In each of a cabinet's two back corners, a side wall of 2.5 mm plastic sheet meets a back panel of 1.9 mm at right angles. Both are too thin to be joined edge to edge. Design what joins them from inside.

- Both sheets have holes for 4 mm rivets, 11 from the inner corner, at heights of 20, 310 and 600 above the cabinet's floor. The rivets are set from outside.
- Runners on the side wall end 24 from the corner.
- The floor is cemented to both walls, and its bead must stay clear. A rail crosses at 647.
- The corner has to keep the cabinet square while the cart starts, stops and bumps.
- It is wiped with disinfectant along with the rest.
- Two per cabinet, 40 a year.

Stock aluminium angle does this with only a saw and a drill. The size 20 × 20 × 1.5 leaves 4 mm to the runners, and gives the rivets 9 mm to the edge. Aluminium needs no coating against alcohol or neutral disinfectants, and suits aluminium rivets. Chlorine bleach pits it, so where that is used, the angle must be wiped with clean water afterwards.

It is 600 long, from 10 above the floor to 610. The lower end clears the cement, and the upper one stays below the rail. The outermost rivets are 10 from the ends, so the angle holds the sheets over most of their height.

Both legs have the same three 4.2 mm holes, 11 from the corner and at 10, 300 and 590. The piece is therefore its own mirror image, and one drawing serves both corners. Rivets at the same height don't meet, since each stands 11 mm from the other wall.

The model, in build123d:

```python
"""Corner angle. The origin is the outer corner of its lower end, 10 above the cabinet's floor. ANGLE_SPAN and RIVET_ZS are heights above the ground, which lies 400 below that floor."""

from build123d import *

CLEAR = {2.9: 3.2, 3: 3.4, 3.5: 3.9, 4: 4.2, 4.2: 4.6, 5: 5.5, 6: 6.6}
ANGLE, ANGLE_T, ANGLE_SPAN, RIVET_ZS = 20, 1.5, (410, 1010), (420, 710, 1000)


def rod(d, z0, z1, at=((0, 0),), mode=Mode.ADD, on=Plane.XY):
    with Locations(*(on.location * Pos(x, y, (z0 + z1) / 2) for x, y in at)):
        Cylinder(d / 2, abs(z1 - z0), mode=mode)


def bore(d, z0, z1, at=((0, 0),), on=Plane.XY):
    rod(d, z0, z1, at, Mode.SUBTRACT, on)


def block(x0, x1, y0, y1, z0, z1, mode=Mode.ADD):
    with Locations(((x0 + x1) / 2, (y0 + y1) / 2, (z0 + z1) / 2)):
        Box(abs(x1 - x0), abs(y1 - y0), abs(z1 - z0), mode=mode)


RIVET_IN = ANGLE / 2 + 1

low, high = ANGLE_SPAN
with BuildPart() as angle:
    block(0, ANGLE, 0, ANGLE_T, 0, high - low)
    block(0, ANGLE_T, 0, ANGLE, 0, high - low)
    for leg in (Plane.XZ, Plane.YZ):
        bore(CLEAR[4], -ANGLE_T, ANGLE_T, [(RIVET_IN, z - low) for z in RIVET_ZS], leg)

result = angle.part
```
